- The core of a submarine's tail: it carries four fin bearings round the propeller shaft. Positions are from its aft end and the shaft's axis.
- Fin axes: two vertical at 110 mm, two horizontal at 80 mm.
- Each fin's bearing carrier has a 47.9 mm spigot and an 88 mm flange, 8 mm thick, with four M6 × 16 screws on a 72 mm circle.
- Yokes swing inside and reach 87 mm from the axis along the fins.
- The tail cone leaves a radius of 132 mm at the aft end.
- Fore end: joined for good to a stainless bulkhead at 175 mm. Aft end: a removable plate that carries the shaft's tube, fitted after the yokes.
- Load: 1000 N across each fin, 320 mm from the axis.
- Flooded with sea water. 6 a year.

Yokes inside and cone outside leave a narrow band. A 200 mm square tube with 10 mm walls has its inner faces at 90 mm, 3 mm clear of the yokes. With 25 mm corner radii its corners reach 131 mm; with 15 mm radii they would reach 135 mm and hit the cone.

Square tube also gives each carrier a flat seat, which round tube would need milled. A fin's load tips its carrier with 1000 N × 220 mm = 220 Nm, or at most about 2.2 kN on each of two M6 screws. The wall gives them 8 mm of thread without nuts inside.

The box is sawn from 316 tube, 175 mm long. The four 48 mm bearing holes are reamed only after the frame is welded, so heat can't pull them out of line. Eight M5 threads, 14 mm deep in the aft rim, take the removable plate.

CAD program (CadQuery, mm):

```python
"""Stock box. x runs forward along the shaft's axis and z is up; the box's aft end lies at x = 475."""

import cadquery as cq

RUDDER_X = 585
STERN_X = 555
BOX, BOX_WALL, BOX_CORNER, BOX_XS, BOX_HOLE, BOX_SCREW_PITCH = 200, 10, 25, (475, 650), 48, 90
CARRIER_PCD = 72
PITCH = {5: 0.8}


def station(x):
    """A place on the centreline with z forward and y up."""
    return cq.Workplane("YZ", origin=(x, 0, 0))


def tapped(x, spots, d, depth):
    """A blind thread's core hole goes three pitches deeper."""
    pitch = PITCH[d]
    core = station(x).pushPoints(spots).circle(round(d - pitch + 0.001, 1) / 2).extrude(depth + 3 * pitch)
    thread = station(x).pushPoints(spots).circle(d / 2).extrude(depth)
    return core.union(thread)


def tube(size, corner):
    return station(BOX_XS[0]).rect(size, size).extrude(BOX_XS[1] - BOX_XS[0]).edges("|X").fillet(corner)


BOX_SCREW_SPOTS = [
    spot
    for a in (-(BOX - BOX_WALL) / 2, (BOX - BOX_WALL) / 2)
    for b in (-BOX_SCREW_PITCH / 2, BOX_SCREW_PITCH / 2)
    for spot in ((a, b), (b, a))
]
STOCK_AXES = [("XY", RUDDER_X), ("XZ", STERN_X)]

result = tube(BOX, BOX_CORNER).cut(tube(BOX - 2 * BOX_WALL, BOX_CORNER - BOX_WALL))

for plane, x in STOCK_AXES:
    axis = cq.Workplane(plane, origin=(x, 0, 0))
    result = result.cut(axis.circle(BOX_HOLE / 2).extrude(BOX / 2 + 1, both=True))
    result = result.cut(axis.polarArray(CARRIER_PCD / 2, 45, 360, 4).circle(6 / 2).extrude(BOX / 2 + 1, both=True))

result = result.cut(tapped(BOX_XS[0], BOX_SCREW_SPOTS, 5, 14))
```
